- Closes the slot through which a sweeper's dust filter is drawn out, and keeps the filter in place.
- Datum: middle of the filter box's rear face, at the level of the shelf it stands on.
- The slot is 284.6 mm wide and, at its mouth, 31 mm high. The face round it is 316 mm wide and 43 mm high.
- Two M4 inserts, 6 mm deep, lie 151 mm each side of the middle and 26 mm up. The user has knurled M4 × 8 screws for them.
- The filter's pull tab, 40 mm wide and 2 mm thick, lies 18 to 20 mm up and sticks out 24 mm. It must stay within reach.
- Opened by hand, without tools, in dusty air.
- 200 a year.

A flat cover does the whole job, so the door is one laser-cut blank of 2 mm aluminium 5052 with no bends. Aluminium needs no coat here, and 2 mm leaves 6 mm of each screw in its insert, the insert's full depth.

It is 316 mm long, flush with the box's ends. It reaches from 0.5 to 40 mm above the shelf: the small gap below keeps it from catching on the shelf, and the top laps the slot by 9 mm. That gap and the slot for the tab let in a little air, which I accept.

The screw holes are 4.5 mm, so the door goes on although printed inserts may sit slightly off.

The tab passes through a slot of 42 × 3.5 mm, 1 mm clear at each end and 0.75 mm above and below. About 22 mm of tab stays outside to pull on.

The laser leaves all edges sharp, and hands meet them whenever the filter is drawn out. So the blank is brushed on both faces, which breaks the edges by about 0.3 mm, those of the tab's slot too.

The model, in build123d:

```python
"""Filter door, drawn lying flat: y is the height above the shelf, and z points away from the filter box."""

from build123d import *

BOX_H = 43
FILTER_TAB, FILTER_TAB_Z = (40, 24, 2), 18
BOX_BOSS_X = 151
DOOR_SCREW_Z = 26
EDGE_BREAK = 0.3  # on cut edges that a hand meets


def outline(points, plane=Plane.XY):
    """A sketch through corners (u, v) or (u, v, radius)."""
    with BuildSketch() as sketch:
        Polygon(*[p[:2] for p in points], align=None)
        for u, v, r in (p for p in points if len(p) > 2):
            fillet(sketch.vertices().sort_by_distance((u, v, 0))[0], r)
    face = sketch.sketch.face()
    return plane.location * Sketch([face if face.normal_at().Z > 0 else -face])


def rounded(size, r, at=(0, 0), plane=Plane.XY):
    """A rectangle with round corners."""
    return outline([(at[0] + a * size[0] / 2, at[1] + b * size[1] / 2, r) for a, b in ((-1, -1), (1, -1), (1, 1), (-1, 1))], plane)


def holes(plane, points, d, depth=None):
    """Holes into the plane, depth deep; without a depth, 5 to each side of it."""
    with Locations(*[plane.location * Pos(*p) for p in points]):
        Cylinder(d / 2, depth or 10, align=(Align.CENTER, Align.CENTER, Align.MAX if depth else Align.CENTER), mode=Mode.SUBTRACT)


def strip(u0, u1, v0, v1, t, screws, d):
    with BuildPart() as part:
        extrude(rounded((u1 - u0, v1 - v0), 2, ((u0 + u1) / 2, (v0 + v1) / 2)), t)
        holes(Plane.XY, screws, d)
    return part.part


with BuildPart() as door:
    add(strip(-BOX_BOSS_X - 7, BOX_BOSS_X + 7, 0.5, BOX_H - 3, 2, [(s * BOX_BOSS_X, DOOR_SCREW_Z) for s in (-1, 1)], 4.5))
    extrude(rounded((FILTER_TAB[0] + 2, FILTER_TAB[2] + 1.5), 1, (0, FILTER_TAB_Z + FILTER_TAB[2] / 2)), 2, mode=Mode.SUBTRACT)
    chamfer([edge for face in door.faces().filter_by(Axis.Z) for edge in face.edges()], EDGE_BREAK)  # brushed on both faces

result = door.part
```
